- Arm behind the quarter-turn knob of a lamp-house door. Turned either way into the shut position, it draws the door 7 mm inward onto a sponge seal and holds it there.
- Datum: the knob's axis and the shut door's outer face.
- The spindle has a 12 mm shoulder 35 behind that face, then a square of 8, 3.8 long, with an M6 thread in its end.
- The fixed stainless keeper lies 23 to 38 to one side of the axis. Its land is 35 behind the door's face and reaches 4 above and below the axis. From there, ramps fall by 11 toward the door over the next 25 of height.
- The frame's wall stands 38 from the axis on the keeper's side.
- With the knob open, the arm must be clear of the keeper.
- Dry, clean air. One per machine, 40 machines a year.

The cam rubs on the keeper at every lamp change. Paint or plating would wear off there, so it is bare 304, laser-cut and passivated. Stainless steel galls when it rubs dry on stainless steel, so the keeper's land and ramps get a thin film of clean-room PFPE grease when the cam is fitted, renewed at each lamp change.

The thickness of 4 follows from the spindle: its square is 3.8 long, so an M6 screw and its washer clamp the cam on the shoulder and not the square's end. The square hole is 8.1, which slips on with 0.1 of play. It takes the torque; the screw only keeps the cam on.

The screw's head alone is too small for that hole. It is 10 across and laps each side of the square by 0.95 at most, about 15 mm² in all. At 9 N m an M6 pulls with some 7.5 kN, which is 500 MPa there, and 304 yields at about 210. So a plain M6 washer, 12 across, goes under the head: it bears on 47 mm², at 160 MPa.

The arm reaches 34 from the axis and so laps the keeper by 11. Its corners, rounded by 5, sweep a radius of 34.4 and miss the frame's wall by 3.6. The centres of these roundings lie √(29² + 5²) = 29.4 from the axis. As the arm turns in, its leading corner first crosses the keeper's edge when its centre is 23 - 5 = 18 to the side, so at √(29.4² - 18²) = 23 above or below the axis. There the ramp is still about 8.5 short of the land, more than the 7 to be drawn, so the cam gets behind it.

The arm is 20 wide, which leaves 6 beside the square. Upright, it stands 13 clear of the keeper.

The model below is the cam alone; the washer and the grease are added as it is fitted.

The part in FreeCAD (millimetres):

```python
"""Latch cam."""

import FreeCAD as App
import Part
from FreeCAD import Vector

PLAY = 0.1
LATCH_SQUARE = 8


def make_latch_cam():
    # The spindle's square turns it; the screw, on a washer 12 across, only keeps it on
    part = Part.makeBox(44, 20, 4, Vector(-34, -10, -39))
    part = part.makeFillet(5, [e for e in part.Edges if e.BoundBox.ZLength > 3])
    side = LATCH_SQUARE + PLAY
    return part.cut(Part.makeBox(side, side, 4, Vector(-side / 2, -side / 2, -39)))


result = make_latch_cam()
Part.show(result)
```
